Current in a small contactor is made and broken between small pads, which meet face to face in eight pairs. Six pairs switch the motor current in three main poles, and two switch control current in an auxiliary pole.

- Duty of a main pole: 9 A carried, 90 A made, 72 A broken, at 400 V and 50 Hz, with an arc at each opening.
- Force on a closed main pair: about 1.15 N.
- One pad of each pair sits on a moving brass bridge, 0.8 mm thick with a head 5 mm wide. The other sits on a fixed brass blade, 1.5 mm thick and 4.8 mm wide.
- The bridge can tilt slightly. The feeder can turn either pad by 90 degrees.
- The drive travels 1 mm beyond first touch. This is all that can make up for wear of both pads together.
- The joint to the brass carries the full current and is made automatically.
- Contact metal is a main cost: 16,000,000 pads a year.

Only the spot where the arc burns needs a thick layer of costly metal, so each pad is a 3.2 mm square of silver-nickel welded to the brass. It fits both the 5 mm head and the 4.8 mm blade.

The pad is 0.5 mm thick. Two of them make 1 mm, which equals the travel left for wear. Thicker pads would hold silver that is never used, because the bridge would stop touching first.

The face is crowned by 0.1 mm in one direction. With one pad of each pair turned by 90 degrees, the two crowns cross and touch near the middle, even when the bridge tilts. The small spot also concentrates the 1.15 N.

Two ribs on the back, 0.1 mm high, gather the welding current and melt into the brass. Crown and ribs run the same way, so the whole shape is one constant section. The sintered billet can be extruded as a dense tape and cut to length, with no pressing of single pads.

The model, in CadQuery:

```python
"""Contact tip. A square of crowned contact tape; two ribs on its back start the weld and melt into the brass."""

import cadquery as cq

TIP_W = 3.2
TIP_T = 0.5
TIP_CROWN = 0.1
TIP_RIB = 0.1

tape = (
    cq.Workplane("YZ")
    .moveTo(-TIP_W / 2, TIP_T - TIP_CROWN)
    .threePointArc((0, TIP_T), (TIP_W / 2, TIP_T - TIP_CROWN))
    .lineTo(TIP_W / 2, 0)
    .lineTo(-TIP_W / 2, 0)
    .close()
    .extrude(TIP_W / 2, both=True)
)

ribs = (
    cq.Workplane("YZ")
    .rarray(TIP_W / 2, 1, 2, 1)
    .polygon(4, 2 * TIP_RIB)
    .extrude(TIP_W / 2, both=True)
)

result = tape.union(ribs)
```
